A roller conveyor for loaded pallets stands on pairs of legs. We build 480 legs a year, all alike.

Heights are from the floor. Each leg joins the conveyor's side beam, whose flat outer face is upright and runs from 290 to 590 mm. Roller screws occupy that face from 510 mm up. Below, the leg stands on a foot plate 10 mm thick, 240 mm along the beam and 110 mm across, its middle 25 mm outside the beam's face. M12 floor anchors go through the plate, 95 mm either side of the leg's middle, and need room for a spanner. On some pairs a 60 mm square tube is welded between the legs at 150 mm, against the sides that face each other.

With a full pallet right above a pair, one leg carries 9.5 kN. People walk past.

The beam offers a flat upright face, so the leg should have a flat back to lie against it. S235 channel, 120 x 55 x 6 mm, gives that, and the same back takes the cross tube. It is sawn to 365 mm, which with the foot plate ends 375 mm above the floor. That gives an 85 mm lap for the welds and stays well below the roller screws.

Load enters at the channel's back, 15 mm from its centroid. Compression of 7 MPa and bending of 6 MPa make about 13 MPa, so strength does not set the size. The 120 mm width steadies the beam and leaves 35 mm from the flange to each anchor's centre.

The head is sawn at 30°, so the flanges fall away from the beam and leave no square corners standing out at shin height. It costs one angled cut.

The model, in build123d:

```python
"""Conveyor leg. Its origin is on top of the foot plate, 10 above the floor, in the plane of the beam's outer face."""

import math
from collections import namedtuple
from build123d import *

Section = namedtuple("Section", "kind w h wall", defaults=(0, 0))  # a stock section; a channel's back and an angle's heel lie on the axis; a bar's wall is its edge radius
LEG = Section("channel", 120, 55, 6)
LEG_TOP = 375
LEG_BEVEL = 30
FOOT_T = 10


def profile(section):
    """The sketch of a stock section."""
    kind, w, h, wall = section
    with BuildSketch() as sketch:
        if kind == "round":
            Circle(w / 2)
        elif kind == "tube":
            Circle(w / 2)
            Circle(w / 2 - wall, mode=Mode.SUBTRACT)
        elif kind == "rect" and wall:
            RectangleRounded(w, h, wall)
        elif kind == "rect":
            Rectangle(w, h)
        elif kind == "box":
            RectangleRounded(w, h, 2 * wall)
            RectangleRounded(w - 2 * wall, h - 2 * wall, wall, mode=Mode.SUBTRACT)
        elif kind == "channel":
            Rectangle(w, h, align=(Align.CENTER, Align.MIN))
            with Locations((0, wall)):
                Rectangle(w - 2 * wall, h, align=(Align.CENTER, Align.MIN), mode=Mode.SUBTRACT)
        else:
            Rectangle(w, wall, align=Align.MIN)
            Rectangle(wall, h, align=Align.MIN)
    return sketch.sketch


def bevel_end(z, degrees):
    """Saws the end of a channel at z so that its flanges fall back."""
    split(bisect_by=Plane((0, 0, z), z_dir=(0, math.tan(math.radians(degrees)), math.copysign(1, z))), keep=Keep.BOTTOM)


with BuildPart() as leg:
    extrude(profile(LEG), LEG_TOP - FOOT_T)
    bevel_end(LEG_TOP - FOOT_T, LEG_BEVEL)

result = leg.part
```
